The wrist of a desktop robot arm has two upright side plates, and a gripper bolts on between them. A cross-piece has to join the sides and carry the gripper. Take the origin midway between the sides, on the wrist's centreline.

- Inner faces of the sides: 53.3 mm apart. Each is 3 mm thick and 36 mm deep there, with two upright slots 6.15 mm high and 3.25 mm wide, centred 7 mm above and below the centreline.
- Gripper: a flat back held by two M3 bolts, 10 mm to each side and 4 mm above the centreline.
- Drive: the wrist's servo turns one side only. The other side swings freely on a pivot in line with the servo's axis, 41.5 mm behind the gripper's back.
- Worst load: the wrist stalls with the fingertips blocked, which bends the joint up or down with 0.69 N m, from 7.5 N at the fingertips.
- One an arm, 150 a year, used indoors.

A flat plate across the wrist does both jobs, so I cut it from 3 mm acrylic by laser: 53.3 mm between the sides, 59.3 mm over its tabs, 26 mm high.

Each side gets two tabs, 6 mm high, that fill the slots through the full thickness of the side. Having them 14 mm apart matters, because the gripper's moment tries to twist the plate. The idle side can't hold a moment about its pivot, so the driven side takes the whole 0.69 N m. The pivot also carries half of the 7.5 N, which twists the idle end of the plate the same way as the gripper does, and the driven side has to hold that too: 3.75 × 41.5 = 156 N mm more, or 846 N mm in all. So 846 / 14 = 60 N presses on each of the driven side's tabs. The twist in the plate gives 3.2 × 846 / (26 × 3²) = 11.6 MPa. Cast acrylic breaks at about 70 MPa, so the plate holds a stall.

The tabs' outer corners are chamfered by 0.5 mm to find the slots, and the shoulders beside them set the wrist's width while the cement cures. Two 3.4 mm holes take the gripper's bolts, so the gripper comes off without touching the cement.

The model, in CadQuery:

```python
"""Wrist bulkhead."""

import cadquery as cq

T = 3  # cast acrylic sheet
PLAY = 0.15  # of a tab in its notch, along the edge
TAB_CHAMFER = 0.5  # leads a tab in
RELIEF = 0.5  # radius in the corners of notches
M3_HOLE = 3.4
SERVO_UP, SERVO_DOWN, COLLAR_H, SPLINE_H = 10, 26.7, 1.6, 3.8  # standard servo
HORN_WEB = 1.2  # between the spline's end and the horn's face
RIB_H = 1.7
SPLINE_TOP = SERVO_UP + COLLAR_H + SPLINE_H
HORN_TOP = SPLINE_TOP + HORN_WEB

INSERT_FLANGE_T = 0.5
SERVO_LIFT = INSERT_FLANGE_T + RIB_H + 0.3  # between the back of the servo's bracket and the servo's floor
SERVO_Z = T + SERVO_LIFT + SERVO_DOWN
STACK = SERVO_Z + HORN_TOP  # from the bracket's back to the horn's face
FLANGE_PLAY = 0.7
BUSH_FLANGE_T = 0.8
SIDE_GAP = BUSH_FLANGE_T + FLANGE_PLAY  # between the plates of two links
INSIDE = STACK + T + SIDE_GAP  # between the two sides of a link
HALF = INSIDE / 2
BULKHEAD_H, BULKHEAD_TAB, BULKHEAD_TAB_Z = 26, 6, 7
GRIPPER_BOLTS = [(-10, 4), (10, 4)]  # x across the wrist, y up


def notches(places, width):
    """Notches for tabs of that width. Each place (x, y, angle) lies on an edge, and the notch goes in toward -y as turned by the angle."""
    edge = (width + PLAY) / 2
    side = edge - RELIEF
    notch = (
        cq.Workplane("XY")
        .moveTo(-edge, T)
        .lineTo(-edge, -T)
        .threePointArc((-side, -T - RELIEF), (-side + RELIEF, -T))
        .lineTo(side - RELIEF, -T)
        .threePointArc((side, -T - RELIEF), (edge, -T))
        .lineTo(edge, T)
        .close()
        .extrude(T)
        .val()
    )
    return cq.Workplane("XY").newObject(
        [notch.moved(cq.Location((x, y, 0), (0, 0, 1), angle)) for x, y, angle in places]
    )


def row(count, pitch):
    return [(k - (count - 1) / 2) * pitch for k in range(count)]


pitch = 2 * BULKHEAD_TAB_Z
gaps = notches([(side * (HALF + T), y, -90 * side) for side in (-1, 1) for y in row(3, pitch)], pitch - BULKHEAD_TAB - PLAY)
bulkhead = (
    cq.Workplane("XY")
    .rect(INSIDE + 2 * T, BULKHEAD_H)
    .extrude(T)
    .cut(gaps)
    .faces("<X or >X")
    .edges("|Z")
    .chamfer(TAB_CHAMFER)
    .faces(">Z")
    .workplane(origin=(0, 0, T))
    .pushPoints(GRIPPER_BOLTS)
    .hole(M3_HOLE)
)

result = bulkhead
```
